We need a flush cover for an opening in the +y side of a camera's head. It hides two screws and lets sound through.

Datum: table z = 0, head's upright axis x = y = 0, front at -x, in mm. The recess runs from x = -17.7 to 17.5 and z = 42.7 to 72.4, with front corners of 12 to 13 radius and rear ones of 3 to 5. It lies 1.05 below the head's curved skin, whose radius falls from 25.05 at z = 45 to 22.05 at z = 70; toward the front the skin runs straighter, and at the recess's front edge it stands up to 1.6 outside that circle. A ledge about 1.5 wide runs round it; inside the ledge the head is open. Screw lugs lie within x = ±10, below z = 49. Tape 0.05 thick is allowed for.

A rubber sound duct comes from behind at x = -9.9, z = 64.8. Its oval nose is 4.4 x 3.2, with the long axis falling toward the rear at 48°, and should be gripped lightly. Behind the panel the duct is about 2 long, and its foot, 5.4 across, is squeezed 0.25 against the microphone's seat, round a hole of 3 in that seat, so it always pushes the panel outward. Fingers touch the panel daily, and no mark may show outside. 60,000 a year.

The outside has to continue the head's curve without a mark, so the panel is moulded in PC-ABS, 1 mm thick, and glued to the ledge; no screw or clip shows.

Tape would be too weak for this. In rubber of 40 Shore A (1.7 MPa) the squeezed duct pushes outward with 1.7 x 0.25 / 2 x 16 mm² = 3.4 N, without end. The ledge has room for some 125 mm² of tape, which at the usual 55 cm² per kg of standing pull carries 0.2 N. So a 0.05 line of polyurethane glue takes the tape's place, and a jig holds the panel flush against the duct's push until it has set; the glue then sees only 0.03 MPa. The bead is laid along the ledge's inner edge, so that any excess goes into the opening and not into the seam. The price is that the two screws can be reached again only by breaking the panel out, so such a repair takes a new one.

The panel is 0.12 smaller than the recess all round, which gives an even seam. The port is a slanted oval of 4.2 x 3, so it squeezes the duct's nose by 0.2 and leaves no gap for light or wind. Its outer edge is bevelled 0.35.

The gate is the difficult point: a thin visible panel has no face to spare for it. A post on the back, at x = 14.5, z = 47, takes it. The post is 1.1 thick at its tip and stands free in the opening, behind the lugs, so its cut end touches nothing and the rim stays clean.

CAD program (CadQuery, mm):

```python
"""Right panel."""

import math
import cadquery as cq

DRAFT = 1  # degrees, on plastic bosses and ribs
HEAD_FOOT = 30.4
SEAM = 0.12  # gap round the panel
HEAD_ROWS = ((HEAD_FOOT, 26.85, 0), (35, 26.15, 6), (40, 25.5, 26), (45, 25.05, 50), (50, 24.65, 60), (55, 24.25, 64), (60, 23.8, 66), (65, 23.1, 67), (70, 22.05, 67), (75, 20.45, 67), (80, 18.3, 67))
PANEL = ((-17.7, 42.7, 12.2), (17.5, 42.7, 3.2), (15, 71.3, 4.8), (1.5, 72.4, 60), (-17.7, 71.6, 13.2))  # corners (x, z, radius)
PANEL_T = 1  # leaves 0.05 of the recess's depth for the glue
PANEL_GATE_AT, PANEL_GATE_Y, PANEL_GATE_D = (14.5, 47), 15.3, 1.1  # a panel is gated on a post that stands free in the shell's opening: (x, z), its tip, and its diameter there
MIC_X, MIC_Z, MIC_OVAL, MIC_SLANT = -9.9, 64.8, (4.2, 3), -48
CHEEK_Y = 16.5
CHEEK_T = 1.5


def slope(degrees):
    return math.tan(math.radians(degrees))


def polar(radius, degrees):
    return radius * math.cos(math.radians(degrees)), radius * math.sin(math.radians(degrees))


def flank(y):
    """The plane at y, drawn in (x, z); its normal is -y."""
    return cq.Workplane("XZ", origin=(0, y, 0))


def outline(corners, inset):
    """A polygon whose corners (u, v, radius) are rounded."""
    points = [cq.Vector(u, v, 0) for u, v, _ in corners]
    shape = cq.Sketch().face(cq.Wire.makePolygon(points, close=True))
    for u, v, radius in corners:
        shape = shape.vertices(cq.selectors.NearestToPointSelector((u, v, 0))).fillet(radius).reset()
    return cq.Sketch().face(shape.wires().val().offset2D(-inset)[0])


def head_section(z, radius, flare):
    """A circle at the back; ahead of the flare angle the flanks run on almost straight."""
    points = []
    for angle in range(-180, 180, 10):
        swing = math.radians(max(flare - max(abs(angle), 10), 0))
        x, y = polar(radius * (1 + 0.55 * swing**2), angle)
        points.append(cq.Vector(-x, y, z))
    edge = cq.Edge.makeSpline(points, periodic=True, parameters=list(range(len(points) + 1)))
    return cq.Wire.assembleEdges([edge])


def flanks(depth=0.0):
    """The head before its face is cut, or the body that lies a depth under its skin."""
    return cq.Workplane(obj=cq.Solid.makeLoft([head_section(z, radius - depth, flare) for z, radius, flare in HEAD_ROWS]))


def make_left_panel():
    mic_oval = (
        flank(-CHEEK_Y - CHEEK_T)
        .center(MIC_X, MIC_Z)
        .slot2D(MIC_OVAL[0], MIC_OVAL[1], MIC_SLANT)
        .extrude(10)
    )
    panel = (
        flank(-12)
        .placeSketch(outline(PANEL, SEAM))
        .extrude(18)
        .cut(flanks(PANEL_T))
        .intersect(flanks())
        .cut(mic_oval)
    )
    outside = panel.faces("%BSPLINE").faces("<Y").val()
    panel = panel.newObject(outside.innerWires()[0].Edges()).chamfer(0.35)

    # gate post
    x, z = PANEL_GATE_AT
    post = cq.Solid.makeCone(
        PANEL_GATE_D / 2,
        PANEL_GATE_D / 2 + 6 * slope(DRAFT),
        6,
        pnt=cq.Vector(x, -PANEL_GATE_Y, z),
        dir=cq.Vector(0, -1, 0),
    )
    return panel.union(cq.Workplane(obj=post).intersect(flanks(PANEL_T / 2)))


result = make_left_panel().mirror("XZ")
```
